- Task: lead 3 W from the top of a motor-driver chip into the wall of a sealed aluminium box.
- Datum: the chip's top, at the wall's inner face.
- The chip's middle is 17 mm from the wall. A thermal pad of 11 (along the wall) × 16 mm lies on it, 1.2 mm thick when squeezed.
- The wall is 7 mm thick. It has two countersunk M4 holes, 12 mm apart and centred on the chip, 18.2 mm up. Screws come from outside and reach 5 mm into the box.
- Free height under the box's rim: 34 mm. Along the wall, stay within 20 mm to each side of the chip's middle.
- The temperature rise in the bracket should stay below 5 K.
- Quantity: 600 a year.

Heat has to go sideways for 17 mm and then spread into a wall. A piece of 30 × 30 × 4 mm aluminium angle does both, so it is sawn to 24 mm length and tapped in a jig.

The foot's section is 24 × 4 = 96 mm². At 167 W/m K, 17 mm of it gives 0.017 / (167 × 0.000096) = 1.1 K/W, or about 3 K at 3 W. The foot reaches 30 mm from the wall and so covers the whole pad, which ends at 25 mm.

The upright leg presses 24 × 30 mm of face against the wall. Its top is 31 mm above the chip, under the rim. The two M4 threads go through the 4 mm leg, 17 mm above the foot's underside. The screws enter by 5 mm, so they fill the thread. With the threads in the bracket, no nut is needed inside the crowded box.

CAD program (FreeCAD, mm):

```python
"""Heat bracket."""

import FreeCAD as App
import Part
from FreeCAD import Vector

PY = Vector(0, 1, 0)

HEAT_ANGLE = (30, 4)
HEAT_W = 24
HEAT_SCREWS = [(-6, 0, 17), (6, 0, 17)]


def block(x, y, z):
    """A box between the given limits."""
    (x0, x1), (y0, y1), (z0, z1) = sorted(x), sorted(y), sorted(z)
    return Part.makeBox(x1 - x0, y1 - y0, z1 - z0, Vector(x0, y0, z0))


def make_heat_bracket():
    """Leads a bridge chip's 3 W from its top slug into the box's wall, at y = 0; z = 0 is the foot's underside, 1.2 mm above the chip's top"""
    leg, t = HEAT_ANGLE
    width = (-HEAT_W / 2, HEAT_W / 2)
    foot = block(width, (0, leg), (0, t))
    wall = block(width, (0, t), (0, leg))
    screws = [Part.makeCylinder(4 / 2, t, Vector(*p), PY) for p in HEAT_SCREWS]
    return foot.fuse(wall).removeSplitter().cut(screws)


result = make_heat_bracket()
Part.show(result)
```
